**Background:** A NEMA 34 stepper motor needs a front end that bolts it to the machine and carries its front bearing. Distances run back from the mounting face.

- 20,000 a year; keep it light.
- Mounting: 86 mm square flange, 73 mm pilot 1.6 mm high, four 6.5 mm holes on a 69.6 mm square, 10 mm screw heads behind.
- Stator at 17 mm: register 82.5 mm across, 1.5 mm deep. The bearing runs true to it within 0.02 mm.
- Bearing 35 x 11 mm, starting at 3 mm, sliding fit: 324 N sideways (220 x 89 / 60.5), 99 N forwards (spring; the 60 N on the shaft's end pushes back against it). A 14 mm shaft passes out.
- Four M4 tie screws from the front, 24 mm right of and 38.5 mm above the axis as seen from there, then every quarter turn. Heads 8 x 3.1 mm, none proud.
- Windings fill radii 25.6 to 39.2 mm, from 9 mm back.
- Carries 7 Nm; IP40.

The bell has to join three things on one axis: the machine, the bearing and the stator. It is hollow round the windings, so at 20,000 a year I die-cast it in aluminium A380 and turn the faces that fit something. Those have at least 0.3 mm of stock.

The bearing pocket and the 82.49 mm spigot are cut in one chucking, which is how they stay true within 0.02 mm. The spigot is 1.3 mm long in a 1.5 mm register, so the joint faces close first. The pocket is 35.02 mm, for a sliding fit. Its 4.6 mm floor is relieved inside 27 mm, so the 99 N rests on the bearing's outer ring only.

Notches in the flange seat the tie screws 5 mm behind the mounting face. Their 3.1 mm heads then end 1.9 mm below it. Behind the flange, the body is recessed round each mounting hole for the screw head. The four lobes without tie screws are cored, to keep the walls even.

The part in FreeCAD (millimetres):

```python
"""Front bell."""

import math
import FreeCAD as App
import Part
from FreeCAD import Vector

FRAME = 86
HALF = FRAME / 2
FRONT_L = 17
FLANGE_T, FLANGE_R, EDGE_R = 10, 4.5, 0.8
FLANGE_PARTING = FLANGE_T - 1
PILOT_D, PILOT_H, MOUNT_PITCH, MOUNT_D = 73, 1.6, 69.6, 6.5
RECESS_R, LOBE_R = 6, 3.5
LOBE = MOUNT_PITCH / 2 - RECESS_R
BEAD_AT, BEAD_R = 42.5, 1.6
TIE_X, TIE_Y = -24, 38.5
NOTCH_W, NOTCH_DEPTH, NOTCH_R = 9, 5, 2.5
M4_CLEAR = 4.5
DRAFT, CORE_DRAFT, STOCK = 1, 2, 0.4
REGISTER_D, REGISTER_H = 82.5, 1.5
SPIGOT_D, SPIGOT_H = REGISTER_D - 0.01, REGISTER_H - 0.2  # h6
CAVITY_R, BOSS_R, FLOOR_T = 39.7, 21, 3
RELIEF_D, RELIEF_H, SHAFT_HOLE = 27, 0.6, 15
FRONT_BOSS_H = 15
BEARING_D = 35
POCKET_D = BEARING_D + 0.02
CHAMFER = 0.5
ORIGIN, UP = Vector(0, 0, 0), Vector(0, 0, 1)
QUARTERS = [App.Rotation(UP, a) for a in range(0, 360, 90)]
TIES = [turn.multVec(Vector(TIE_X, TIE_Y, 0)) for turn in QUARTERS]
FREE_LOBES = [turn.multVec(Vector(-TIE_X, TIE_Y, 0)) for turn in QUARTERS]
MOUNTS = [turn.multVec(Vector(MOUNT_PITCH / 2, MOUNT_PITCH / 2, 0)) for turn in QUARTERS]


def lean(height, angle):
    return height * math.tan(math.radians(angle))


def section(arcs, z, inset=0):
    """A closed wire at height z, moved in by the inset.

    The arcs (x, y, radius, start angle, end angle) are those of one quarter, counterclockwise
    round the part; hollow arcs run clockwise. Straight lines join them.
    """
    points = []
    for quarter, turn in enumerate(QUARTERS):
        for x, y, radius, start, end in arcs:
            r = radius - inset if end > start else radius + inset
            centre = turn.multVec(Vector(x, y, z))
            angles = [math.radians(a + 90 * quarter) for a in (start, (start + end) / 2, end)]
            points.append([centre + Vector(r * math.cos(a), r * math.sin(a), 0) for a in angles])
    edges = []
    for arc, following in zip(points, points[1:] + points[:1]):
        edges.append(Part.Arc(*arc).toShape())
        edges.append(Part.LineSegment(arc[2], following[0]).toShape())
    return Part.Wire(edges)


def extrude_drafted(arcs, z, amount, angle, rounded=0):
    """Extrudes a section along z; its walls lean in by the angle, and its far edges may be rounded."""
    end = z + amount
    solid = Part.makeLoft([section(arcs, z), section(arcs, end, lean(abs(amount), angle))], True, True)
    if rounded:
        solid = solid.makeFillet(rounded, [e for e in solid.Edges if abs(e.CenterOfMass.z - end) < 1e-4])
    return solid


def drafted_round(radius, z, amount, angle, at=ORIGIN):
    """A round prism along z from height z; its wall leans in by the angle."""
    height = abs(amount)
    return Part.makeCone(radius, radius - lean(height, angle), height, at + Vector(0, 0, z), Vector(0, 0, amount / height))


def flange():
    """The flange's section: a square with round corners."""
    return [(HALF - FLANGE_R, HALF - FLANGE_R, FLANGE_R, 0, 90)]


def notched_flange():
    """The flange's section with a notch at each tie screw."""
    reach = NOTCH_W / 2 + NOTCH_R
    return flange() + [
        (TIE_X + reach, HALF - NOTCH_R, NOTCH_R, 90, 180),
        (TIE_X, TIE_Y, NOTCH_W / 2, 0, -180),
        (TIE_X - reach, HALF - NOTCH_R, NOTCH_R, 0, 90),
    ]


def outline():
    """The body's section: a square, recessed round each mounting screw."""
    return [
        (HALF - LOBE_R, LOBE - LOBE_R, LOBE_R, 0, 90),
        (MOUNT_PITCH / 2, MOUNT_PITCH / 2, RECESS_R, 270, 180),
        (LOBE - LOBE_R, HALF - LOBE_R, LOBE_R, 0, 90),
    ]


def turned(*points):
    """A solid of revolution from its (r, z) corners."""
    corners = [Vector(r, 0, z) for r, z in points]
    return Part.Face(Part.makePolygon(corners + corners[:1])).revolve(ORIGIN, UP, 360)


def bearing_boss(top):
    """A bell's boss as cast; the bell's outer face is z = 0."""
    return turned((0, 1), (BOSS_R + lean(top, CORE_DRAFT), 1), (BOSS_R, top), (0, top))


def pocket_core(top):
    """The bearing pocket and shaft hole as cast."""
    r, hole, floor = BEARING_D / 2 - 0.3, SHAFT_HOLE / 2 - STOCK, FLOOR_T + STOCK
    core = turned((0, -3), (hole - 0.3, -3), (hole, floor), (r - lean(top - floor, CORE_DRAFT), floor), (r, top), (0, top))
    circles = sorted([e for e in core.Edges if isinstance(e.Curve, Part.Circle)], key=lambda e: e.Curve.Radius)
    return core.makeFillet(0.8, [circles[-2]])


def bell_cuts(length, boss):
    """What the lathe takes from a bell's open side: joint face, spigot, bearing pocket and shaft hole."""
    top, mouth = length + SPIGOT_H, POCKET_D / 2 + CHAMFER
    return turned((0, -3), (SHAFT_HOLE / 2, -3), (SHAFT_HOLE / 2, FLOOR_T - RELIEF_H), (RELIEF_D / 2, FLOOR_T - RELIEF_H),
                  (RELIEF_D / 2, FLOOR_T), (POCKET_D / 2, FLOOR_T), (POCKET_D / 2, boss - CHAMFER), (mouth, boss), (mouth, top),
                  (SPIGOT_D / 2, top), (SPIGOT_D / 2, length), (FRAME, length), (FRAME, top + 1), (0, top + 1))


def notch_roof():
    """A slab between two opposite flange walls that closes their notches above NOTCH_DEPTH."""
    side = NOTCH_W - TIE_X
    foot = HALF - lean(FLANGE_PARTING - NOTCH_DEPTH, DRAFT)
    corners = [Vector(-foot, -side, NOTCH_DEPTH), Vector(foot, -side, NOTCH_DEPTH),
               Vector(HALF, -side, FLANGE_PARTING), Vector(-HALF, -side, FLANGE_PARTING)]
    return Part.Face(Part.makePolygon(corners + corners[:1])).extrude(Vector(0, 2 * side, 0))


def front_casting():
    top = FRONT_L + SPIGOT_H + STOCK
    body_h = FRONT_L + STOCK - FLANGE_PARTING

    upper = extrude_drafted(flange(), FLANGE_PARTING, FLANGE_T - FLANGE_PARTING, DRAFT, rounded=EDGE_R)
    lower = extrude_drafted(notched_flange(), FLANGE_PARTING, -FLANGE_PARTING - STOCK, DRAFT, rounded=EDGE_R + STOCK)
    roof = notch_roof()
    casting = lower.multiFuse([roof, roof.rotated(ORIGIN, UP, 90), upper]).removeSplitter()

    pilot = drafted_round(PILOT_D / 2 + STOCK, 0, -PILOT_H - STOCK, CORE_DRAFT)
    casting = casting.fuse(pilot).removeSplitter()

    body = extrude_drafted(outline(), FLANGE_PARTING, body_h, DRAFT)
    bead = drafted_round(BEAD_R, FLANGE_PARTING, body_h, DRAFT, Vector(-BEAD_AT, 0, 0))
    body = body.multiFuse([bead.rotated(ORIGIN, UP, a) for a in range(45, 360, 90)]).removeSplitter()
    casting = casting.fuse(body).removeSplitter()

    register = drafted_round(REGISTER_D / 2 + STOCK, FRONT_L, top - FRONT_L, CORE_DRAFT)
    casting = casting.fuse(register).removeSplitter()

    casting = casting.cut(drafted_round(CAVITY_R, top, FLOOR_T - top, CORE_DRAFT))
    for p in FREE_LOBES:
        casting = casting.cut(drafted_round(2.8, top, FLOOR_T - top, CORE_DRAFT, p))
    casting = casting.fuse(bearing_boss(FRONT_BOSS_H)).removeSplitter()
    casting = casting.makeFillet(1.5, [e for e in casting.Edges
                                       if isinstance(e.Curve, Part.Circle) and abs(e.CenterOfMass.z - FLOOR_T) < 1e-4])
    casting = casting.cut(pocket_core(FRONT_BOSS_H))
    for p in MOUNTS:
        casting = casting.cut(drafted_round(MOUNT_D / 2 - 0.25, -STOCK, FLANGE_T + STOCK, CORE_DRAFT, p))
    for p in TIES:
        casting = casting.cut(drafted_round(M4_CLEAR / 2 - 0.2, top, NOTCH_DEPTH - top, CORE_DRAFT, p))
    return casting


bell = front_casting()
bell = bell.cut(bell_cuts(FRONT_L, FRONT_BOSS_H))
bell = bell.cut(turned((0, -3), (FRAME, -3), (FRAME, 0), (PILOT_D / 2, 0), (PILOT_D / 2, -PILOT_H), (0, -PILOT_H)))
for p in MOUNTS:
    bell = bell.cut(Part.makeCylinder(MOUNT_D / 2, FRAME, p - Vector(0, 0, HALF)))
for p in TIES:
    bell = bell.cut(Part.makeCylinder(M4_CLEAR / 2, FRAME, p - Vector(0, 0, HALF)))

result = bell.removeSplitter()
Part.show(result)
```
